Design the hollow shaft of a flat servo motor. z runs from its lower end to the output face at z 14.7.

Two bearings of 15 mm bore sit at z 1 to 5 and 6.1 to 10.1; their inner rings are 16.8 mm across. A spring pushes the lower ring upward with 25 N, and the shaft must hold the upper one down against that. The lower ring has to move freely; the upper one is bonded to the shaft. From z 10.7 up, the shaft is pressed and bonded into a cap with a 15 mm bore. Customers' attachments centre in the top bore: 12.6 mm, +0.1/0, once the cap is on. At the bottom a magnet carrier screws in: 13.06 mm pilot to z 1.3, M13 x 0.5 thread from z 2.4 to 5.4, tightened to 0.5 N m. A 5 N side load at the top puts 11.5 N on the upper bearing. The motor's torque goes through the cap, not the shaft. 5,000 a year.

No motor torque passes through it, tightening the magnet carrier puts only about 2 MPa of shear in its thinnest wall, and the bearing loads are small, so a thin aluminium 6061 tube will do. What counts is that journal, cap seat, bore and thread run true; all are turned in one chucking.

The journal is 14.98 mm, 0.02 under the bearings' bore, which lets the spring move the lower ring and leaves room for the upper one's adhesive. A collar at z 10.1 holds the upper ring down. It is 16.6 mm across, just smaller than the inner ring, so it can't rub on the shield. The collar's upper side, at z 10.7, is the stop for the cap.

Above it the seat is 15.04 mm, for 0.04 mm of interference. Pressing squeezes the bore by up to about 0.04 mm, so I turn it to 12.65 mm, which should stay above 12.6 mm; it is gauged after pressing.

Below, a 13.1 mm counterbore centres the magnet carrier, and a groove behind the thread gives the tool its run-out.

The part in build123d (millimetres):

```python
"""Rotor shaft. Origin: middle of the lower end."""

from build123d import *

HOUSING_H = 15.2
MOTOR_H = 14.8
OUTPUT_Z = HOUSING_H + MOTOR_H
EDGE_BREAK = 0.2
LEAD_IN = 0.3
PRESS = 0.04
BEARING_BORE = 15
BEARING_W = 4
LOWER_BEARING_Z, UPPER_BEARING_Z = 16.3, 21.4
WAVE_H = 1
WAVE_Z = LOWER_BEARING_Z - WAVE_H
CAP_WEB = 4  # at the hub
SHAFT_BORE = 12.65  # 12.6 +0.1/0 with the cap pressed on
JOURNAL_D = BEARING_BORE - 0.02  # slides into the inner rings
SHAFT_Z = WAVE_Z
SHAFT_L = OUTPUT_Z - SHAFT_Z
COLLAR_D = 16.6
COLLAR_FROM, COLLAR_TO = UPPER_BEARING_Z + BEARING_W - SHAFT_Z, SHAFT_L - CAP_WEB
HOLDER_THREAD = 13
RELIEF_W = 1.1
SHAFT_PILOT_D, SHAFT_PILOT_L, SHAFT_THREAD_TO = 13.1, 1.7, 5.7


def chamfered(profile):
    """The corners (r, z) of a half section that is given as (diameter, z) or (diameter, z, chamfer)."""
    corners, points = [Vector(p[0] / 2, p[1]) for p in profile], []
    for k, (corner, given) in enumerate(zip(corners, profile)):
        beside = (corners[k - 1], corners[(k + 1) % len(corners)])
        points += [corner + (other - corner).normalized() * given[2] for other in beside] if len(given) > 2 else [corner]
    return [(p.X, p.Y) for p in points]


def half_section(profile):
    with BuildSketch(Plane.XZ) as section:
        with BuildLine():
            Polyline(*chamfered(profile), close=True)
        make_face()
    return section.sketch


seat_d, relief_to = BEARING_BORE + PRESS, SHAFT_THREAD_TO + RELIEF_W
with BuildPart() as shaft:
    revolve(half_section([
        (SHAFT_PILOT_D, 0, EDGE_BREAK), (JOURNAL_D, 0, EDGE_BREAK), (JOURNAL_D, COLLAR_FROM), (COLLAR_D, COLLAR_FROM), (COLLAR_D, COLLAR_TO),
        (seat_d, COLLAR_TO), (seat_d, SHAFT_L, EDGE_BREAK), (SHAFT_BORE, SHAFT_L, LEAD_IN), (SHAFT_BORE, relief_to),
        (SHAFT_PILOT_D, relief_to), (SHAFT_PILOT_D, SHAFT_THREAD_TO), (HOLDER_THREAD, SHAFT_THREAD_TO),
        (HOLDER_THREAD, SHAFT_PILOT_L), (SHAFT_PILOT_D, SHAFT_PILOT_L)]), Axis.Z)

result = shaft.part
```
